- Headlamp window of a toy submarine: passes the light of a blue lamp and keeps the water out.
- Datum: stations aft from the nose tip, offsets from the centre line.
- Hole in the nose: 3.55 mm diameter, parallel to the boat's axis at 8.7 mm offset. It breaks out through skin that slopes at about 41 degrees.
- At station 8.6 mm the hole widens to 5.2 mm, centred at 7.6 mm offset and open from behind.
- Lamp: 3 mm diameter with a domed tip, on the 7.6 mm offset. Its tip stands at station 9.5 and its 3.8 mm flange at 13.7.
- Everything is fitted from inside the nose and glued.
- Outside pressure 5 kPa, fresh water.
- 200,000 a year; one on each side of the boat.

Water must not reach the lamp even if the lamp's own glue fails. The lens is therefore closed in front, with 0.8 mm of solid SAN between the lamp's seat and the shoulder. SAN is clear and moulds well in small thick pieces.

The front is a shaft that widens by 1 degree a side to 3.5 mm, so it slides in from behind and fills the hole at its inner end. It finishes in a dome tilted by 41 degrees, about 1 mm proud of the skin. A 5.1 mm collar, set 1.1 mm off the shaft's axis, lands on the step at 8.6 mm. Outside pressure pushes it inward, so the glue holds it against 5 kPa, which is only about 0.05 N.

The collar's 3.05 mm seat centres the lamp. The piece is symmetrical about the boat's level plane, so turning it over serves the other side.

The part in CadQuery (millimetres):

```python
"""Lens. The starboard lens, about the axis of its window; X is the boat's station."""

from math import radians, tan
import cadquery as cq

GLUE = 0.05  # bond line
DRAFT = 1
LENS_Y, LENS_D = 8.7, 3.5
LENS_DOME = (3.3, 2.3)  # half length and radius of the blister
LENS_CENTRE, LENS_SLOPE = (5.8, 8), 41
LED_Y, LED_COLLAR, LENS_STOP = 7.6, 5.1, 8.6
LED_D = 3
LED_BODY = 4.2
LED_TIP = LENS_STOP + 0.9  # leaves a wall between the lamp's seat and the lens's shoulder
LENS_BACK = LED_TIP + LED_BODY
FAR = 60


def slope(length, angle=DRAFT):
    return length * tan(radians(angle))


def turned(outline, at=(0, 0, 0)):
    """A solid of revolution from corners (radius, position along the axis), closed along the axis."""
    corners = [(0, outline[0][1]), *outline, (0, outline[-1][1])]
    return (
        cq.Workplane("XY", origin=at)
        .polyline([p[::-1] for p in corners])
        .close()
        .revolve(360, (0, 0, 0), (1, 0, 0))
    )


def peg(d, start, end, at=(0, 0, 0), draft=DRAFT):
    """A round of diameter d at start that widens toward end."""
    return turned([(d / 2, start), (d / 2 + slope(abs(end - start), draft), end)], at)


x, y = LENS_CENTRE
waist, lamp = x + 1, (0, LED_Y - LENS_Y, 0)
blister = (
    cq.Workplane("XY")
    .ellipseArc(*LENS_DOME, 0, 180, startAtCurrent=False)
    .close()
    .revolve(360, (0, 0, 0), (1, 0, 0))
    .rotate((0, 0, 0), (0, 0, 1), LENS_SLOPE)
    .translate((x, y - LENS_Y, 0))
)
shank = peg(LENS_D - 2 * slope(LENS_STOP), 0, LENS_STOP)
behind = cq.Workplane("XY", origin=(waist, 0, 0)).box(FAR, FAR, FAR, centered=(False, True, True))
lens = shank.cut(behind).intersect(blister).union(shank.intersect(behind))

# collar and seat for the lamp
r = (LED_D + GLUE) / 2
collar = peg(LED_COLLAR - 2 * slope(LENS_BACK - LENS_STOP), LENS_BACK, LENS_STOP, lamp)
seat = turned([(r / 2, LED_TIP - 0.1), (r, LED_TIP + 0.7), (r + slope(LED_BODY), LENS_BACK)], lamp)

result = lens.union(collar).cut(seat)
```
